Lower half of a vehicle's battery box, one a year. It comes off to change cells outdoors, so no small part may drop out. It also carries the box, 110 g.

Datum: middle of its underside; x across, y along, z up; mm.

- Lid: 31.8 x 63.8 outside. Its edge lies at z = 26 between x = ±9.7 and climbs to 30.7 at x = ±13.2. Along the sides it lies at 30.7, and at 34.7 over the middle 46.4.
- M2 threads in the lid, 3 long, start at z = 24.5, at (4.5, −27.6) and (−4.5, 27.6).
- Cell holder, hanging from the lid: 22.4 x 48, down to z = 1.4. A board stands at y = 24.9 to 26.1, x = −0.8 to 14.2.
- Upright Technic pins, 4.8 across, at (±20, 8): the 6.0 collar's middle is at z = 8, and the lip catches at 15.0. Each lets go at up to 24 N.
- Frame: x = ±16.1, but ±24.1 around the pins.

One open tub does the job, sintered in PA12 with 1.2 mm walls. Its sides follow the lid's edge with 0.2 mm of play, up to flaps at z = 34.5. With the tub off, the cells lie open at the sides of their holder.

Two M2 x 8 screws come from below. Their heads bear 19.5 mm deep in wells, so the tips reach z = 27.5 and fill the 3 mm of thread. Above each head seat a pocket, 3.8 mm wide, holds a retaining washer on the screw. The washer can drop 3.2 mm, enough to leave the thread, and the screw stays in the case. The bosses are 7 mm across and miss the board by 0.5 mm. Fully round, they would miss the holder's ends by only 0.1 mm; sintering strays by 0.3 mm, so the tub could jam on the holder. Each boss therefore has a flat on that side, at y = ±24.4: this gives 0.4 mm of play and leaves 0.95 mm of wall beside the well.

An ear on each side takes a pin. It is 7.1 mm high, so the lip snaps over its top face, and a counterbore below takes the collar. A pull of 24 N, 4.1 mm out from the wall, makes 1.6 MPa at its root. The 1.2 mm wall that carries it is the weaker place: 24 N x 4.7 mm, to the wall's middle, is 113 N mm, which bends it at about 20 MPa round the ear. Sintered PA12 bears some 45 MPa, so it holds. Four ribs steady the holder with 0.3 mm of play.

The part in FreeCAD (millimetres):

```python
"""Box case. The battery cover: nothing is wired to it, and its two screws stay in it."""

import math
import FreeCAD as App
import Part
from FreeCAD import Vector

M = 8  # hole pitch
BEAM_W, BEAM_T = 7.4, 7.8  # across the beam, and along its holes
HOLE_D, BORE_D, BORE_DEPTH = 4.9, 6.2, 0.8  # Technic pin hole and its counterbore
EAR_T = BEAM_T - BORE_DEPTH  # an ear whose inner face takes the pin's lip without a counterbore
TREAD = 4
KNUCKLE_R = 2.2
WHEEL_R = 10.5
GROUND_Z = TREAD + M  # this and the next heights are the vehicle's, above the ground
LOW_Z = GROUND_Z + KNUCKLE_R + WHEEL_R  # lower rails
AXLE_Z = LOW_Z + 2 * M  # upper rails
CHIN_X, MOTOR_X, GEAR_X, SIDE_X, POST_X = (k * M + M / 2 for k in range(5))
SIDE_ZS = (AXLE_Z - M, AXLE_Z + M)  # two beams in the vehicle's side
SILL_Z = AXLE_Z + 2 * M
FLANK_AT = (8 * M, SIDE_ZS[1])
WALL = 1.2
WALL_ROUND = 0.6
SCREW_CLEAR = 2.4
SCREW_HEAD = 4.2
BOX_AT = (0, 7 * M, SILL_Z)
BOX_W = 4 * M - 0.2
BOX_L = 8 * M - 0.2
BOX_SEAM = 26
BOX_SIDE = 4.5
BOX_FLAP_L, BOX_FLAP_Z = 46, 34.5  # along the cells the case's sides rise further
BOX_EAR_Y = FLANK_AT[0] - BOX_AT[1]
BOX_EAR_Z = M
BOX_EAR_T = EAR_T + 0.1
BOX_SCREWS = ((4.5, -27.6), (-4.5, 27.6))
BOX_SCREW_L = 8
INSERT_L = 3
KEEPER_D = 3.6
BOX_HEAD_Z = 19.5  # the screws' heads bear so deep in two wells
BOX_POST_Z = BOX_HEAD_Z + BOX_SCREW_L - INSERT_L
HOLDER_W = 22.4
HOLDER_L = 48
HOLDER_PLAY = 0.4  # from each end of the holder to the flat on a boss


def ear_hole(depth=EAR_T + 0.1):
    """Technic pin hole through an ear, from its face at z = 0 upward, with one counterbore."""
    bore = Part.makeCylinder(BORE_D / 2, BORE_DEPTH + 0.1, Vector(0, 0, -0.1))
    return bore.fuse(Part.makeCylinder(HOLE_D / 2, depth + 0.2, Vector(0, 0, -0.1)))


def tub(inset, low, high, floor=True):
    """The box's block from low to high; with an inset, the room inside. The edges of its floor are rounded."""
    w, l = BOX_W - 2 * inset, BOX_L - 2 * inset
    block = Part.makeBox(w, l, high - low, Vector(-w / 2, -l / 2, low))
    block = block.makeFillet(0.8, [e for e in block.Edges if e.BoundBox.ZLength > 1])
    if floor:
        block = block.makeFillet(WALL_ROUND, [e for e in block.Edges if abs(e.CenterOfMass.z - low) < 0.01])
    return block


def screw_seat(radius, seat, top):
    """A boss on a floor, and the recess under it for a screw's head, which bears at seat."""
    well = SCREW_HEAD / 2 + 0.15
    boss = Part.makeCylinder(radius, top - 0.5, Vector(0, 0, 0.5))
    boss.rotate(Vector(0, 0, 0), Vector(0, 0, 1), 90)  # puts the seam where the wall or the holder's room takes it
    recess = Part.makeCylinder(well, seat).fuse(Part.makeCylinder(SCREW_CLEAR / 2, top))
    return boss, recess


def box_sides():
    """The raised sides of the case, as seen from its end, and their flaps along the cells."""
    x, z = BOX_W / 2, BOX_SEAM
    points = [(x + 1, z), (x - 6, z), (x - 2.5, z + BOX_SIDE), (x + 1, z + BOX_SIDE)]
    corners = [Vector(px, -BOX_L, pz) for px, pz in points]
    side = Part.Face(Part.makePolygon(corners + corners[:1])).extrude(Vector(0, 2 * BOX_L, 0))
    flap = Part.makeBox(4 * WALL, BOX_FLAP_L, BOX_FLAP_Z - z, Vector(x - 2 * WALL, -BOX_FLAP_L / 2, z))
    side = side.fuse(flap).removeSplitter()
    return side.fuse(side.mirror(Vector(0, 0, 0), Vector(1, 0, 0)))


boss, recess = screw_seat(SCREW_HEAD / 2 + 1.4, BOX_HEAD_Z, BOX_POST_Z)
floor, pocket = BOX_HEAD_Z + WALL, KEEPER_D / 2 + 0.1

part = tub(0, 0, BOX_SEAM).cut(tub(WALL, WALL, BOX_SEAM))
rim = tub(0, BOX_SEAM, BOX_SEAM + 2 * M, floor=False)
rim = rim.cut(tub(WALL, BOX_SEAM, BOX_SEAM + 2 * M, floor=False)).common(box_sides())
part = part.fuse(rim).removeSplitter()

# ribs beside the cell holder, screw wells with a pocket in which the retaining washer travels, two ears
added = []
for x in (-(HOLDER_W + 4.2) / 2, (HOLDER_W + 4.2) / 2):
    for y in (-2 * M, 2 * M):
        added.append(Part.makeBox(3.6, WALL, 2 * M + WALL / 2, Vector(x - 1.8, y - WALL / 2, WALL / 2)))
for x, y in BOX_SCREWS:
    post_y = math.copysign(BOX_L / 2 - 1.8, y)
    added.append(Part.makeBox(3.8, 1.4, BOX_POST_Z - WALL, Vector(x - 1.9, post_y - 0.7, WALL - 0.2)))
    added.append(boss.translated(Vector(x, y, 0)))
part = part.multiFuse(added).removeSplitter()
for x, y in BOX_SCREWS:
    part = part.cut(recess.translated(Vector(x, y, 0)))
    part = part.cut(Part.makeCylinder(pocket, BOX_POST_Z - floor, Vector(x, y, floor)))

# the holder's room cuts a flat on each boss
room_l = HOLDER_L + 2 * HOLDER_PLAY
part = part.cut(Part.makeBox(HOLDER_W, room_l, BOX_POST_Z, Vector(-HOLDER_W / 2, -room_l / 2, WALL)))

r = BEAM_W / 2
sides = Part.makePolygon([
    Vector(GEAR_X, BOX_EAR_Y + r, BOX_EAR_Z),
    Vector(GEAR_X - 4.8, BOX_EAR_Y + r, BOX_EAR_Z),
    Vector(GEAR_X - 4.8, BOX_EAR_Y - r, BOX_EAR_Z),
    Vector(GEAR_X, BOX_EAR_Y - r, BOX_EAR_Z),
])
end = Part.Arc(
    Vector(GEAR_X, BOX_EAR_Y - r, BOX_EAR_Z),
    Vector(GEAR_X + r, BOX_EAR_Y, BOX_EAR_Z),
    Vector(GEAR_X, BOX_EAR_Y + r, BOX_EAR_Z),
).toShape()
ear = Part.Face(Part.Wire(sides.Edges + [end])).extrude(Vector(0, 0, BOX_EAR_T))
ear = ear.cut(ear_hole(BOX_EAR_T).translated(Vector(GEAR_X, BOX_EAR_Y, BOX_EAR_Z)))
part = part.multiFuse([ear, ear.mirror(Vector(0, 0, 0), Vector(1, 0, 0))])

result = part.removeSplitter()
Part.show(result)
```
